A stage light's yoke turns on this shaft, standing or hanging upside down. Heights are from the top of the fixed deck, upward.
- Two ball bearings, 20 bore and 7 wide, with a 5 mm spacer between their inner rings, fill the height from -22 to -3. Inner rings are 23.8 mm outside.
- A belt wheel lies with its top face at 14.5. It is held by four M3 screws from below, on a 34 mm circle at 0, 90, 180 and 270 degrees.
- The yoke's floor rests at 26, with four M4 screws from above on the same circle at 45 degrees to those.
- The shaft passes a 45 mm opening in the roof.
- Twelve thin cores with their plugs on must pass through the middle, which needs a 15 mm bore with a push-in bush at each end, and twist there by 270 degrees each way.
- Loads: 17 N m of rocking, and 122 N along the axis when someone pulls on the hanging light.
- 3,000 a year.

Everything here is round about one axis, so the shaft is turned from 6061-T6 aluminium, with the journal, neck and flange underside cut in one chucking to run true.

The 15 mm bore leaves a 2.5 mm wall in the 20 mm journal. At the upper bearing, 17 N m on a section modulus of 537 mm³ gives 32 MPa, far below yield. The journal is 0.01 oversize for a light press fit.

Above it the neck steps up to 22 mm. That makes a 1 mm shoulder for the inner ring and stays inside the ring's 23.8. A circlip groove directly under the lower bearing holds the shaft when the light hangs, with 1.7 mm of tail below it.

One 42 mm flange fills the height from wheel to yoke, 14.5 to 26, and clears the roof opening by 1.5 mm. Both sets of threads go right through it, alternating every 45 degrees.

The part in OpenSCAD (millimetres):

```openscad
// Pan shaft.

$fn = 96;

M3 = 3;
M4 = 4;
THICK = 2;
WHEEL_TOP = 14.5;
PAN_BORE = 20;
PAN_B = 7;
TIGHT = 0.01;
SPACER_H = 5;
STACK = 2 * PAN_B + SPACER_H;
WAVE_H = 1;
PAN_SHOULDER = -THICK - WAVE_H;
SHAFT_FLANGE = 42;
SHAFT_TOP = 26;
SHAFT_NECK = 22;
SHAFT_BORE = 15;  // the bore passes the leads with their plugs on
SHAFT_TAIL = 3;
WHEEL_SCREWS = polar(17, [0, 90, 180, 270]);
YOKE_SCREWS = polar(17, [45, 135, 225, 315]);
PAN_CLIP = [19, 1.2];
CLIP_PLAY = 0.1;
eps = 0.1;

function polar(radius, angles) = [for (a = angles) [radius * cos(a), radius * sin(a)]];

// A solid of revolution about z, through [diameter, z] corners.
module turned(profile) {
    rotate_extrude()
        polygon([for (p = profile) [p[0] / 2, p[1]]]);
}

// Profile of a bearing journal with a circlip groove, from its free end up to its shoulder.
function journal(d, circlip, shoulder, length) =
    let (clip = shoulder - length, fit = d + TIGHT, groove = circlip[0], slot = circlip[1] + CLIP_PLAY)
    [[fit, clip - SHAFT_TAIL], [fit, clip - slot], [groove, clip - slot], [groove, clip], [fit, clip], [fit, shoulder]];

// Screw holes through the flange.
module holes(points, d) {
    for (p = points)
        translate([p[0], p[1], WHEEL_TOP - eps])
            cylinder(d = d, h = SHAFT_TOP - WHEEL_TOP + 2 * eps);
}

module shaft() {
    difference() {
        turned(concat(
            [[SHAFT_BORE, PAN_SHOULDER - STACK - SHAFT_TAIL]],
            journal(PAN_BORE, PAN_CLIP, PAN_SHOULDER, STACK),
            [[SHAFT_NECK, PAN_SHOULDER], [SHAFT_NECK, WHEEL_TOP],
             [SHAFT_FLANGE, WHEEL_TOP], [SHAFT_FLANGE, SHAFT_TOP], [SHAFT_BORE, SHAFT_TOP]]
        ));
        holes(YOKE_SCREWS, M4);
        holes(WHEEL_SCREWS, M3);
    }
}

shaft();
```
